The drive motor of a combat robot sits on the outside of a wall, with its pinion reaching through. Its own screw holes face the wall, whose other side is closed off by gears. The motor must still come off from outside. This part makes that possible.

Positions are from the motor's axis, fore-and-aft first.
- Motor: 76 mm diameter, 102 mm long, 1.7 kg; four M6 threads, 12 mm deep, on a 54 mm circle at 45°; a pilot 30 mm across and 9 mm long.
- Wall: 6 mm thick, with a 30 mm bore for the pilot and M6 threads at (±28, ±44).
- An angle bar on the wall ends 39.6 mm ahead of the axis.
- Loads: 7.7 N·m of motor torque, and 40 g in any direction.
- The pinion's centre distance depends on the motor's position.
- Two are needed a year.

The motor is screwed to a plate on the bench, and the plate is screwed to the wall from outside. The wall screws lie 52 mm from the axis, so their heads stand clear of the 76 mm motor.

The plate must not set the gear centres. Its middle hole is 30.4 mm, looser than the pilot. At 6 mm thick it lets the 9 mm pilot reach 3 mm into the wall's own bore, which does the locating.

The motor's screws go in from the wall's side and are countersunk, so the plate lies flat.

At 40 g the motor pulls with 667 N about 51 mm out, or 34 N·m. That is 890 N on a pair of motor screws, 25 mm from the wall screws. Across the countersunk holes it gives about 75 MPa, which 6061-T6 bears easily.

The outline is 76 x 104 mm with 10 mm corners, and passes the angle bar by 1.6 mm. It is laser cut, then drilled in a jig.

CAD program (CadQuery, mm):

```python
"""Motor adapter. It lets a drive motor come off from outside; the motor's own pilot reaches through it into the wall."""

import math
import cadquery as cq


def sin(a):
    return math.sin(math.radians(a))


def cos(a):
    return math.cos(math.radians(a))


def polar(r, a):
    return (r * cos(a), r * sin(a))


def both(spots):
    """These spots above the middle, and their twins below."""
    return [(u, up * w) for up in (1, -1) for u, w in spots]


CLEAR = {3: 3.4, 4: 4.5, 5: 5.5, 6: 6.6, 8: 9, 12: 13}
SINK = 2.24  # ISO 10642 head, in diameters
MOUNT_T = 6
MOTOR_D = 76
MOTOR_PILOT = 30
MOTOR_PCD = 54
MOTOR_BOLTS = [polar(MOTOR_PCD / 2, 45 + 90 * k) for k in range(4)]
ADAPTER, ADAPTER_BOLTS = (MOTOR_D, 104), both([(-28, 44), (28, 44)])  # a drive motor's plate


adapter = (
    cq.Workplane("XY")
    .box(*ADAPTER, MOUNT_T, centered=(True, True, False))
    .edges("|Z")
    .fillet(10)
    .faces(">Z")
    .workplane(origin=(0, 0, MOUNT_T))
    .hole(MOTOR_PILOT + 0.4)
    .faces(">Z")
    .workplane(origin=(0, 0, MOUNT_T))
    .pushPoints(ADAPTER_BOLTS)
    .hole(CLEAR[6])
    # For ISO 10642 heads, in the face z = 0.
    .faces("<Z")
    .workplane(origin=(0, 0, 0))
    .pushPoints(MOTOR_BOLTS)
    .cskHole(CLEAR[6], SINK * 6, 90)
)

result = adapter
```
